This part carries eight snap-on electrical modules, each 18 mm wide, inside a wall-mounted plastic enclosure. Positions are from the middle of its mounting face, x along its length.

- Devices need profile TH 35-7.5 of IEC 60715: 35 ±0.3 mm over the flanges, 27 ±0.2 mm outside the walls, 7.5 +0/−0.4 mm high, 1 ±0.04 mm thick, 0.8 mm inside bends.
- Modules fill x = −72 to +72 mm; their places must be visible without measuring.
- Bosses 10 mm across stand at x = ±59 mm, spacing ±0.5 mm. Screws are 4 mm, heads 8 mm across and 3 mm high, below the devices.
- Fixing play may tilt the part 1 mm end to end.
- Clear length: 160 mm.
- Loads: 10 N widthways, 35 mm in front of the flanges; 50 N pressing on a flange edge, anywhere along it, which mustn't leave it bent.
- Earth terminals clip on anywhere.
- No sharp corners at the ends.
- Dry indoor air; 100,000 a year, without hand finishing.

The standard fixes the section, so the work lies in the ends, holes and marks. At 100,000 a year without hand finishing, I stamp the part complete in a progressive die. Galvanised DX51D needs no later coating and leaves bare zinc for earth terminals; its cut edges stay uncoated, which dry air allows.

Height is 7.3 mm, mid-tolerance. Length is 144 mm, exactly eight modules.

One hole is round, 5 mm. The other is a 5.2 mm circle with flats 4.2 mm apart: ±0.6 mm along the rail for boss scatter, but only ±0.1 mm across. Tilt is then 144 × 0.6 / 118 = 0.7 mm. Two round 5 mm holes would allow 1.2 mm.

The flange corners have a 5 mm radius, starting at the wall, so no square point remains. Seven coined marks, 0.2 mm deep, show the module boundaries and leave the flange's back flat.

The 50 N push beside a boss bends the 1 mm web hardest, and needs a test.

CAD program (FreeCAD, mm):

```python
"""Rail."""

import math

import FreeCAD as App
import Part
from FreeCAD import Vector

WIDTH = 35  # +-0.3
HEIGHT = 7.3  # the middle of 7.5 +0/-0.4
CHANNEL = 27  # +-0.2, outside the walls
THICKNESS = 1  # +-0.04
BEND_R = 0.8  # inside
MODULE = 18
MODULES = 8
LENGTH = MODULES * MODULE
CORNER_R = 5  # starts at the wall and runs out through the flange's edge
HOLE_SPACING = 118
HOLE_D = 5
OBLONG_D = 5.2
OBLONG_W = 4.2  # across its flats
MARK_D = 1.2
MARK_INSET = 2  # from the flange's edge
MARK_DEPTH = 0.2  # coined, so that the flange's back stays flat
MARK_TIP_D = 0.2  # the coining pin's blunt point
MARK_PLACES = [Vector(n * MODULE - LENGTH / 2, MARK_INSET - WIDTH / 2, HEIGHT - MARK_DEPTH) for n in range(1, MODULES)]


def bend_edges(shape, corners):
    """The lengthwise edges at the given (y, z) corners, on both sides."""
    places = [Vector(0, side * y, z) for y, z in corners for side in (1, -1)]
    return [e for e in shape.Edges if any(e.CenterOfMass.distanceToPoint(p) < 1e-3 for p in places)]


# Top-hat section: one half, mirrored
wall_out, wall_in, flange_back = CHANNEL / 2, CHANNEL / 2 - THICKNESS, HEIGHT - THICKNESS
half = [(wall_out, 0), (wall_out, flange_back), (WIDTH / 2, flange_back),
        (WIDTH / 2, HEIGHT), (wall_in, HEIGHT), (wall_in, THICKNESS)]
points = [Vector(-LENGTH / 2, y, z) for y, z in half]
points += [Vector(-LENGTH / 2, -y, z) for y, z in reversed(half)]
section = Part.Face(Part.makePolygon(points + points[:1]))
rail = section.extrude(Vector(LENGTH, 0, 0))
rail = rail.makeFillet(BEND_R + THICKNESS, bend_edges(rail, [(wall_out, 0), (wall_in, HEIGHT)]))
rail = rail.makeFillet(BEND_R, bend_edges(rail, [(wall_in, THICKNESS), (wall_out, flange_back)]))

# Rounded flange corners
blank_width = CHANNEL + 2 * CORNER_R
blank = Part.makeBox(LENGTH, blank_width, HEIGHT, Vector(-LENGTH / 2, -blank_width / 2, 0))
blank = blank.makeFillet(CORNER_R, [e for e in blank.Edges if e.BoundBox.ZLength > HEIGHT / 2])
rail = rail.common(blank)

# Fixing holes
r, y = OBLONG_D / 2, OBLONG_W / 2
x = math.sqrt(r**2 - y**2)  # where the flats end
oblong = Part.Wire([
    Part.Arc(Vector(x, -y, 0), Vector(r, 0, 0), Vector(x, y, 0)).toShape(),
    Part.LineSegment(Vector(x, y, 0), Vector(-x, y, 0)).toShape(),
    Part.Arc(Vector(-x, y, 0), Vector(-r, 0, 0), Vector(-x, -y, 0)).toShape(),
    Part.LineSegment(Vector(-x, -y, 0), Vector(x, -y, 0)).toShape(),
])
oblong_hole = Part.Face(oblong).extrude(Vector(0, 0, THICKNESS)).translated(Vector(HOLE_SPACING / 2, 0, 0))
round_hole = Part.makeCylinder(HOLE_D / 2, THICKNESS, Vector(-HOLE_SPACING / 2, 0, 0))
rail = rail.cut([oblong_hole, round_hole])

# Module marks
rail = rail.cut([Part.makeCone(MARK_TIP_D / 2, MARK_D / 2, MARK_DEPTH, place) for place in MARK_PLACES])

result = rail.removeSplitter()
Part.show(result)
```
